- The clean-air chamber of an oil mist collector is bolted on top of three filter bays. This part is the flange along one long wall of the chamber, inside its lower edge.
- Datum: the middle of the wall's inner face, at the joint.
- The chamber's end sheets have their inner faces 1,197 mm to either side.
- Nine M8 flange bolts, heads 18 mm across, go down into threads in the bays. They lie 25 mm from the wall, at 0, ±265, ±535, ±800 and ±1,065 mm.
- Welding may put the threads 1.5 mm out in any direction.
- Below lies a sponge seal 50 mm wide, from the wall's outer face inward. Steel spacers 21 mm across, one round each bolt, set its height.
- Cross ties at ±400 mm, and ledges along the end sheets, end 50 mm from the wall.
- The seal must hold against 5 kPa of suction.
- 160 a year.

A long joint on soft sponge needs an unbroken face above it. The rim is therefore one flat strip, 2,394 mm long, which just fills the space between the end sheets. Its width of 50 mm backs the sponge and meets the ends of the cross ties.

It is laser cut from 5 mm S235, so all nine holes are cut in one set-up and keep their pitch. They are 11 mm for M8 bolts. That gives the 1.5 mm of float each way that the welded bays need, and the 18 mm bolt head still overlaps the hole by at least 2 mm all round. The 21 mm spacer below overlaps it by at least 3 mm, so each bolt clamps through steel and can't crush the sponge further.

The threads are in the bays, so nothing here needs tapping or masking. The strip is welded to the wall and painted with the chamber.

The model, in OpenSCAD:

```openscad
// Plenum rim. The origin is the middle of its underside, on the line of the bolts, 25 mm inward from the brief's datum on the wall.

$fn = 96;

SHEET = 3;
PLATE = 5;
BAY_W = 800;
LENGTH = 3 * BAY_W;
BAYS = [-BAY_W, 0, BAY_W];
RIM_W = 50;
RIM_PITCH = 265;
RIM_HOLE = 11;  // the wide holes take up what the welding leaves
RIM_XS = [for (x = BAYS, k = [-1, 0, 1]) x + k * RIM_PITCH];
eps = 1;

length = LENGTH - 2 * SHEET;
width = RIM_W;
t = PLATE;
bolts = [for (x = RIM_XS) [x, 0]];
bolt_d = RIM_HOLE;

// Holes square to the plate, right through it.
module holes(places, d) {
    for (p = places)
        translate([p[0], p[1], -eps])
            cylinder(d = d, h = t + 2 * eps);
}

difference() {
    translate([-length / 2, -width / 2, 0])
        cube([length, width, t]);
    holes(bolts, bolt_d);
}
```
